- Needed: 300 a year, for the rod openings of a hydraulic cylinder
- Keeps a rod seal in its pocket and holds the wiper that cleans the rod
- Datum: the flat seat in the cylinder's end cap, square to the rod
- Cap: 106 mm counterbore; in the shallower of two places its mouth is 7 mm above the seat, and nothing rigid may stand beyond that. Six M5 threads on a 92 mm circle
- Rod: 69.9 mm, sliding at up to 390 mm/s; it must never touch this part
- Seal: U-cup 70 x 78 x 5.5 mm, in the cap, flush with the seat
- Wiper: 70 x 78 x 4 mm, rubber, its lip pointing outward
- Load: friction of seal and wiper, and drained leakage
- Mineral oil inside, laboratory dust outside

With only friction and leakage to hold, strength is no issue; the seven millimetres of depth decide the shape. They divide into a 1.5 mm floor that covers the U-cup, a 4 mm wiper groove of 78 mm, and a 1.5 mm lip.

The lip opens to 74 mm, so the wiper's own lip can reach out to the rod while its body stays caught. The floor's bore is 70.4 mm, 0.25 mm clear of the rod all round. The rim is 105.95 mm and centres the part in its counterbore.

Six countersunk holes take the screw heads flush, since raised heads would stand beyond the mouth. C45 bar is turned, with rim, bore and groove in one chucking so that the wiper runs true to the rod. The ring is then parted off, faced, drilled and blackened.

The part in build123d (millimetres):

```python
"""Seal retainer."""

import math
from build123d import *

FIT = 0.05  # play of spigots and slip fits, off the shaft
LAND_D = 70.4
RETAINER_D, RETAINER_L, RETAINER_PCD = 106, 7, 92
WIPER_AT, WIPER_W, WIPER_D, WIPER_MOUTH = 1.5, 4, 78, 74
DOWN = (0, 0, -1)
FAR = (0, 1, 0)


def circle(diameter, count, start=0):
    return [(diameter / 2 * math.cos(a), diameter / 2 * math.sin(a)) for a in (math.radians(start + 360 * k / count) for k in range(count))]


RETAINER_SCREWS = circle(RETAINER_PCD, 6, 30)


def outline(points, plane=Plane.XY, rounds=()):
    """A sketch through the points; rounds: (point, radius) for the corners that are rounded."""
    with BuildSketch() as sketch:
        with BuildLine():
            Polyline(*points, close=True)
        make_face()
        for corner, radius in rounds:
            fillet(sketch.vertices().sort_by_distance((*corner, 0))[0], radius)
    return plane * sketch.sketch


def spin(points, mode=Mode.ADD, axis=Axis.Z):
    """Revolves a half section of (diameter, height) points."""
    flat = Plane.XZ if axis == Axis.Z else Plane((0, 0, 0), x_dir=FAR, z_dir=DOWN)
    revolve(outline([(d / 2, z) for d, z in points], flat), axis, mode=mode)


def ring(inner, outer, start, width):
    return [(inner, start), (outer, start), (outer, start + width), (inner, start + width)]


RETAINER_SINK = (11.2, 5.5)  # ISO 10642 M5: head, clearance hole
RETAINER_RIM = [(RETAINER_D - FIT - 1.2, 0), (RETAINER_D - FIT, 0.6), (RETAINER_D - FIT, RETAINER_L - 0.6), (RETAINER_D - FIT - 1.2, RETAINER_L)]

head, hole = RETAINER_SINK
with BuildPart() as retainer:
    spin([(LAND_D, 0), *RETAINER_RIM, (WIPER_MOUTH, RETAINER_L), (WIPER_MOUTH, WIPER_AT), (LAND_D, WIPER_AT)])
    spin(ring(LAND_D, WIPER_D, WIPER_AT, WIPER_W), Mode.SUBTRACT)
    with Locations(*((x, y, RETAINER_L) for x, y in RETAINER_SCREWS)):
        CounterSinkHole(hole / 2, head / 2, counter_sink_angle=90)

result = retainer.part
```
